Please design the foot that carries a small robot arm on a kiosk counter. Datum: counter surface and the arm's vertical axis.

- Counter: four M6 threads on a 110 mm circle at 45°, 135° and so on; two 3 mm dowels at 60.5 mm radius, at 90° and 270°, up to 7 mm proud.
- Above: the first joint's flange, 96 mm across, seats at 79 mm height. It has a 69 mm pilot 2 mm long, eight M4 threads on a 78 mm circle from 22.5°, and a 3 mm pin at −90° on the same circle.
- Supply socket: M16 × 1, horizontal, at 180° and 40 mm height, with a 19 mm collar and 12 mm of body inside. Wires come down the axis and bend to it.

Loads are 121 N m in twist or tilt and 170 N of weight. Keep within a 150 mm circle. It gets splashed and wiped wet. 1,500 a year.

The foot must spread 121 N m into the counter and leave a hollow for wires. At 1,500 a year a die-cast A380 bell suits, painted against wet cloths.

The shape flares from a 96 mm neck, matching the flange, to a 128 mm foot that takes the bolt circle. Walls are about 4 mm. The four bolt wells, 11 mm wide at the seat, open upward through the flare, so a plain two-part die forms them. Each leaves 7 mm under the bolt head. Left open, each well would be a cup, 23 mm deep below its lip, that holds splashes round the bolt and lets them seep down its hole. So the foot comes with four silicone plugs, 12 mm across and 23 − 6 = 17 mm long. Once the bolts are tight, one is pressed in over each 6 mm head and fills the well to its lip. The well is 11.2 mm wide at the top of the head and 11.9 mm at the lip, so the plug is squeezed, most of all at its lower end. A thread laid down the wall lets the trapped air out and is then pulled away. A wood screw turned into the plug draws it when the bolt must come out.

The top deck is 6 mm thick, bored to 69 mm for the pilot, with eight 4.5 mm holes for screws from below. Twist is the harder case: the holes have play, so friction must hold it, and at a coefficient of 0.15 each screw must clamp with 121 / (8 × 0.039 × 0.15) = 2,590 N. An M4 of class 8.8, tightened to 3 N m, gives about 3,700 N. In tilt the worst screw takes 121 / (4 × 0.039) = 776 N, about 90 MPa in an M4.

A small hood at the back gives the socket a flat face and nearly 5 mm of thread. It leans in for draft, and its hole is machined from behind, so the die needs no slide. Top, underside and bores are machined after casting.

CAD program (build123d, mm):

```python
"""Base."""

import math
from types import SimpleNamespace as Sizes
from build123d import *

SHOULDER_HEIGHT = 142
EDGE = 0.5  # lead-in on pilots, seats and shaft ends
SNUG = 0.005
STOCK = 0.6  # left on cast faces that are machined
CLEAR = {2: 2.4, 2.5: 2.9, 3: 3.4, 4: 4.5, 6: 6.6}
SOCKET_WALL = 3
COLLAR_STEP = 1.5
BAND_T = 1
DOWEL_SLOT = 3.02
HAT_T = 4.5
ADAPTER_T = 2
FLANGE_T = 4
RING_T = 6
BRAKE_L = 12
ENCODER_T = 4.5
PLATE_T = 6
OUTPUT_HUB_L = 7.4
HUB_ROOM = 0.1  # gap between the output encoder's ring and the bearing beside it, inside the joint
POST_L = 8
SHORT_POST_L = 7
BOARD_T = 1.6
LEAD_BEND = 4.6


def module(**given):
    """The sizes of one joint module, with the levels and radii that follow from them."""
    s = Sizes(**given)
    s.band_r = s.end_r - BAND_T
    s.socket_r = s.band_r - SOCKET_WALL
    s.collar_r = s.socket_r + COLLAR_STEP
    s.flange_z = s.ring_z - FLANGE_T
    s.adapter_z = s.flange_z - ADAPTER_T
    s.hat_z = s.adapter_z - HAT_T
    s.race_z = s.ring_z + RING_T - 30  # under the heads of the M3 x 30 gear screws
    s.front_bearing_z = s.ring_z - 1 - s.bearing.w
    s.stator_z = s.ring_z + 1
    s.stack_z = s.stator_z + s.end_turns
    s.bulkhead_z = s.stack_z + s.stack + s.end_turns + 1
    s.rear_bearing_z = s.bulkhead_z + 1
    s.brake_z = s.rear_bearing_z + s.bearing.w
    s.plate_z = s.brake_z + BRAKE_L + ENCODER_T + 0.5
    s.plate_top = s.plate_z + PLATE_T
    s.board_z = s.plate_top + POST_L
    s.cable_plate_z = s.board_z + BOARD_T + SHORT_POST_L
    s.hub_z = s.plate_top + HUB_ROOM
    s.tube_end = s.hub_z + OUTPUT_HUB_L
    s.seat_r = s.bearing.r + SNUG
    s.register_r = s.stator_r + 1
    s.pocket_r = s.brake_r + 0.5
    s.post_r = (s.pocket_r + s.tail_r) / 2
    s.lead_r = s.board_r - 0.6
    s.header_r = s.lead_r - 2 * LEAD_BEND
    return s


LARGE = module(
    r=49.5, end_r=48, belly_z=60, length=125, crown=10, branch_z=60, branch_x=63, blend=6,  # outside
    seam_z=98, slant=20, cap_screw_r=38, cap_screws=(35, 135, 225, 325),
    couplers=10, ring_z=36, front_r=44.8, rear_r=44.3,
    gear_r=45, gear_screw_r=42, gear_screws=12, hat_r=37.8, race_r=37.2,  # strain wave size 20
    spline_r=35, spline_t=7.5, spline_screw_r=31, spline_screws=16, teeth_r=25.4, cord_r=27.5,
    stator_r=34, rotor_r=21, stack=19, end_turns=5.5, can_r=37, tail_r=35,
    bearing=Sizes(r=16, w=7, split_r=11.9), brake_r=27, brake_screw_r=24, board_r=41)  # 6804
FOOT_R, FOOT_H, FLARE_R, FLARE_Z, NECK_Z, BASE_WALL, DECK_T = 64, 19, 57, 36, 62, 4, 6
BASE_RIM = 3  # the bright rim of the base flange
BASE_H = SHOULDER_HEIGHT - LARGE.branch_z - BASE_RIM
BOLT_R, BOLT_WELL_R, BOLT_SEAT_Z, BOLT_BOSS_R, BASE_DOWEL_R, BASE_DOWEL_H = 55, 5.5, 7, 8.5, 60.5, 8  # PCD 110
DECK_BORE_R = 34.5
DECK_SCREW_R = 39
DECK_SCREWS = 8
DECK_DOWEL_ANGLE = -90
HOOD_X, HOOD_Z, HOOD_R, HOOD_SPOT_R = 58, 40, 13, 10  # carries the supply socket
UP = (Align.CENTER, Align.CENTER, Align.MIN)


def tan(degrees):
    return math.tan(math.radians(degrees))


def polar(r, degrees, z=0):
    return r * math.cos(math.radians(degrees)), r * math.sin(math.radians(degrees)), z


def spaced(count):
    """Angles of a screw ring, half a step off the x axis."""
    return [360 * (k + 0.5) / count for k in range(count)]


def round_about(r, angles, z=0):
    return [polar(r, a, z) for a in angles]


def radial(r, angle, z):
    """A place on a round wall, its z pointing outward."""
    return Rot(0, 0, angle) * Pos(r, 0, z) * Rot(0, 90, 0)


def broken(corners):
    """The corners (r, z) of an outline; a third number chamfers that corner."""
    points = []
    for k, (r, z, *edge) in enumerate(corners):
        for other in (corners[k - 1], corners[(k + 1) % len(corners)]) if edge else ():
            share = edge[0] / math.dist((r, z), other[:2])
            points.append((r + (other[0] - r) * share, z + (other[1] - z) * share))
        if not edge:
            points.append((r, z))
    return points


def section(corners):
    """The half section of a round piece, to revolve about z."""
    with BuildSketch(Plane.XZ) as half:
        Polygon(*broken(corners), align=None)
    return half.sketch


def bell(wall=0, bottom=0, top=BASE_H):
    """The flared body of the base, or the room inside it."""
    neck, foot, lean = LARGE.end_r - wall, FOOT_R - wall, 1.5 if wall else 1
    drop = wall * 0.45
    with BuildPart() as body:
        with BuildSketch(Plane.XZ):
            with BuildLine():
                knee = (foot - FOOT_H * tan(lean), FOOT_H)
                throat = (neck + (BASE_H - NECK_Z) * tan(lean), NECK_Z)
                flare = (FLARE_R - wall * 0.9, FLARE_Z - drop)
                Polyline(throat, (neck + (BASE_H - top) * tan(lean), top), (0, top), (0, bottom), (foot - bottom * tan(lean), bottom), knee)
                TangentArc(knee, flare, tangent=(-tan(lean), 1))
                TangentArc(throat, flare, tangent=(tan(lean), -1))
            make_face()
        revolve()
    return body.part


def hood(wall, face_x, bottom):
    """The hood over the supply socket: an arch that leans in for draft."""
    r = HOOD_R - wall
    with BuildPart() as arch:
        with BuildSketch(Plane.YZ.offset(-face_x - 2)):
            with BuildLine():
                spread = r + (HOOD_Z - bottom) * tan(3)
                Polyline((-r, HOOD_Z), (-spread, bottom), (spread, bottom), (r, HOOD_Z))
                ThreePointArc((r, HOOD_Z), (0, HOOD_Z + r), (-r, HOOD_Z))
            make_face()
        extrude(amount=25)
        split(bisect_by=Plane((-face_x, 0, HOOD_Z + r), z_dir=(1, 0, -tan(1.5))), keep=Keep.TOP)
    return arch.part


def bolt_places(z=0):
    return round_about(BOLT_R, spaced(4), z)


def base_skin():
    """The base as cast, before it is cored from below."""
    with BuildPart() as well:
        Cone(BOLT_WELL_R, BOLT_WELL_R + 1.1, 55, align=UP)
        fillet(well.edges().group_by(Axis.Z)[0], 0.5)
    with BuildPart() as base:
        add(bell(bottom=-STOCK, top=BASE_H + STOCK))
        add(hood(0, HOOD_X + 0.3, FOOT_H))
        with Locations(*bolt_places(BOLT_SEAT_Z)):  # a silicone plug, 12 x 17, closes each well over its bolt
            add(well.part, mode=Mode.SUBTRACT)
    return base.part


def base_core():
    with BuildPart() as core:
        add(bell(BASE_WALL, -2, BASE_H - DECK_T))
        fillet(core.edges().group_by(Axis.Z)[-1], 1.5)
        with Locations((-HOOD_X, 0, HOOD_Z - HOOD_SPOT_R - 0.5)):  # keeps metal under the socket's thread
            Box(10, 18, HOOD_SPOT_R, align=UP, mode=Mode.SUBTRACT)
        add(hood(BASE_WALL - 0.5, HOOD_X - 5, FOOT_H))
        with Locations((0, 0, BASE_H - DECK_T)):
            Cone(DECK_BORE_R - STOCK, DECK_BORE_R - STOCK - 0.4, DECK_T + 2, align=UP)
        with Locations(*bolt_places(-3)):
            Cone(BOLT_BOSS_R, BOLT_BOSS_R + 1.6, 60, align=UP, mode=Mode.SUBTRACT)
        with Locations(*round_about(BASE_DOWEL_R, (90, 270), -3)):
            Cone(2.9, 3.7, 40, align=UP, mode=Mode.SUBTRACT)
    return core.part


with BuildPart() as base:
    add(base_skin())
    add(base_core(), mode=Mode.SUBTRACT)
    split(bisect_by=Plane.XY, keep=Keep.TOP)
    revolve(section([(0, BASE_H - DECK_T - 1), (DECK_BORE_R, BASE_H - DECK_T - 1), (DECK_BORE_R, BASE_H, EDGE), (FOOT_R, BASE_H), (FOOT_R, BASE_H + 2), (0, BASE_H + 2)]), mode=Mode.SUBTRACT)
    with Locations(*round_about(DECK_SCREW_R, spaced(DECK_SCREWS), BASE_H)):
        Hole(CLEAR[4] / 2, DECK_T + 1)
    with Locations(polar(DECK_SCREW_R, DECK_DOWEL_ANGLE, BASE_H)):  # clocks axis 1
        Hole(DOWEL_SLOT / 2, DECK_T + 1)
    with Locations(*bolt_places()):
        Hole(CLEAR[6] / 2, BOLT_SEAT_Z + 1)
    with Locations(*round_about(BASE_DOWEL_R, (90, 270))):  # dowel holes
        Hole(3 / 2, BASE_DOWEL_H)
    with Locations(radial(HOOD_X, 180, HOOD_Z)):  # M16 x 1 for the supply socket
        Cylinder(HOOD_SPOT_R, 3, align=UP, mode=Mode.SUBTRACT)
        Hole(16 / 2, 8)

result = base.part
```
